Please design the housing for a piezo release plunger, ten a year, for high vacuum: light, non-magnetic, no oil. Positions run from the unit's rear plane.
- A bronze M5 x 0.5 preload screw fills 0 to 7 mm.
- An anti-turn pin enters from the rear. Its two opposite lugs, 1.96 mm wide and 7.5 mm across, end up at 15 to 17 mm.
- Lead pairs leave sideways at 10 mm, in line with the lugs.
- Anodised 4.46 mm sliders work at 20 to 28 and 45 to 47.8 mm. A ceramic stack 3 mm square follows each.
- A saddle, 7.5 mm bore and 30 mm long, clamps the housing. Its front face, at 53.5 mm, takes 70 N of rearward thrust.
- An anodised sleeve with an M8 x 0.5 internal thread butts at 55 mm, tightened with 0.5 N m. Its 6.3 mm bore, from 61.1 mm on, needs centring.
- A moving flange starts at 64.8 mm and must stay clear.

The screw and the sleeve pull the housing apart with up to 175 N.

One bore serves everything inside. At 4.5 mm it clears the stacks' 4.24 mm diagonal, gives the sliders 0.04 mm play and is the core for the M5 thread. It is drilled from both ends, then reamed right through from one, which leaves no step where the drillings meet, and the tap's run-out tapers so that the stacks' corners meet no ledge.

Titanium grade 2 keeps the piece light and non-magnetic, and its neighbours are anodised or bronze, so it won't gall. It is turned from bar, then slotted.

Two 2 mm slots, open to the rear, take the lugs and let the leads out. They reach 18.8 mm, so their round ends start beyond the lugs. Since the preload spreads the slotted end, I turn it to 7.4 mm, with 6.6 mm over the last 5 mm, and leave the saddle a closed 7.5 mm shank. Direct stress from 175 N stays under 16 MPa; the bending of the slotted end comes on top.

A 9 mm collar, 1.5 mm thick, stops against the saddle and carries 8 mm spanner flats. In front come the M8 thread and a 6.26 mm pilot, which ends at 64.5 mm, 0.3 mm short of the flange.

CAD program (build123d, mm):

```python
"""Plunger tube."""

from build123d import *

DIAMETER = 10
PLAY = 0.04  # on the diameter of sliding fits, taken off the shaft
LEAD_IN, EDGE = 0.3, 0.1  # chamfers where pieces enter each other, and broken edges
RELIEF_W = 1.5
TUBE_D, TUBE_L, BORE_D = 7.5, 64.5, 4.5  # one reamed bore from end to end; it is also the core of the plug's thread
SLOT_W, SLOT_L = 2, 18.8  # two slots, open to the rear, for the lugs and the leads
PRONG_D = 7.4  # the slotted end opens 0.03 a side under the preload; so relieved, no clamp bears on it
REAR_STEP_D, REAR_STEP_L = 6.6, 5
COLLAR_D, COLLAR_L, COLLAR_END = 9, 1.5, 55
COLLAR_FLATS = 8  # for the spanner that holds the tube against the sleeve's
SLEEVE_THREAD_D, SLEEVE_THREAD_L = 8, 6  # M8 x 0.5
TUBE_RELIEF_D = 7.3
PLUG_THREAD_L, THREAD_TAPER_L = 8.5, 1  # the tap's depth, and a run-out of 14 degrees: the stacks' corners meet no ledge on their way in
PLUG_D = 5
CHAMBER_D = 6.3  # the sleeve's bore, which takes the tube's pilot and guides the moving flange
FLANGE_D = PILOT_D = CHAMBER_D - PLAY


def outline(*corners):
    """A closed half section through corners (x, diameter), or (x, diameter, radius) where one is rounded. Profiles run from rear to front."""
    with BuildSketch() as section:
        Polygon(*[(x, d / 2) for x, d, *_ in corners], align=None)
        for x, d, *radius in corners:
            if radius:
                fillet(section.vertices().sort_by_distance((x, d / 2, 0))[0], radius[0])
    return section.sketch


def flats(x, across):
    """What goes from both sides of a round, from x on, to leave two flats."""
    with BuildSketch(Plane.YZ.offset(x)) as sides:
        with GridLocations(across + DIAMETER, 0, 2, 1):
            Rectangle(DIAMETER, DIAMETER)
    return sides.sketch


TUBE_PROFILE = [
    (0, REAR_STEP_D - 2 * EDGE), (EDGE, REAR_STEP_D), (REAR_STEP_L, REAR_STEP_D),
    (REAR_STEP_L, PRONG_D - 2 * EDGE), (REAR_STEP_L + EDGE, PRONG_D), (SLOT_L + EDGE, PRONG_D),
    (SLOT_L + EDGE + LEAD_IN, TUBE_D), (COLLAR_END - COLLAR_L, TUBE_D),
    (COLLAR_END - COLLAR_L, COLLAR_D), (COLLAR_END, COLLAR_D), (COLLAR_END, SLEEVE_THREAD_D),
    (COLLAR_END + SLEEVE_THREAD_L - LEAD_IN, SLEEVE_THREAD_D), (COLLAR_END + SLEEVE_THREAD_L, SLEEVE_THREAD_D - 2 * LEAD_IN),
    (COLLAR_END + SLEEVE_THREAD_L, PILOT_D), (TUBE_L - LEAD_IN, PILOT_D), (TUBE_L, PILOT_D - 2 * LEAD_IN),
]
THREAD_RUN_OUT = [(PLUG_THREAD_L, PLUG_D), (PLUG_THREAD_L + THREAD_TAPER_L, BORE_D)]

with BuildPart() as tube:
    revolve(outline((0, 0), *TUBE_PROFILE, (TUBE_L, 0)), Axis.X)
    with BuildSketch():  # thread relief at the collar
        with Locations((COLLAR_END, TUBE_RELIEF_D / 2)):
            Rectangle(RELIEF_W, COLLAR_L, align=Align.MIN)
    revolve(axis=Axis.X, mode=Mode.SUBTRACT)
    with Locations(Plane.YZ.offset(TUBE_L)):  # the guide bore
        CounterSinkHole(BORE_D / 2, BORE_D / 2 + EDGE, counter_sink_angle=90)
    with Locations(Plane.ZY):  # the plug's thread
        CounterSinkHole(PLUG_D / 2, PLUG_D / 2 + EDGE, PLUG_THREAD_L, counter_sink_angle=90)
    revolve(outline((PLUG_THREAD_L, 0), *THREAD_RUN_OUT, (PLUG_THREAD_L + THREAD_TAPER_L, 0)), Axis.X, mode=Mode.SUBTRACT)
    extrude(flats(COLLAR_END - COLLAR_L, COLLAR_FLATS), COLLAR_L, mode=Mode.SUBTRACT)
    with BuildSketch():  # both slots
        SlotOverall(2 * SLOT_L, SLOT_W)
        RegularPolygon(SLOT_W / 2 + LEAD_IN, 4)  # leads the lugs in
    extrude(amount=TUBE_D, both=True, mode=Mode.SUBTRACT)

result = tube.part
```
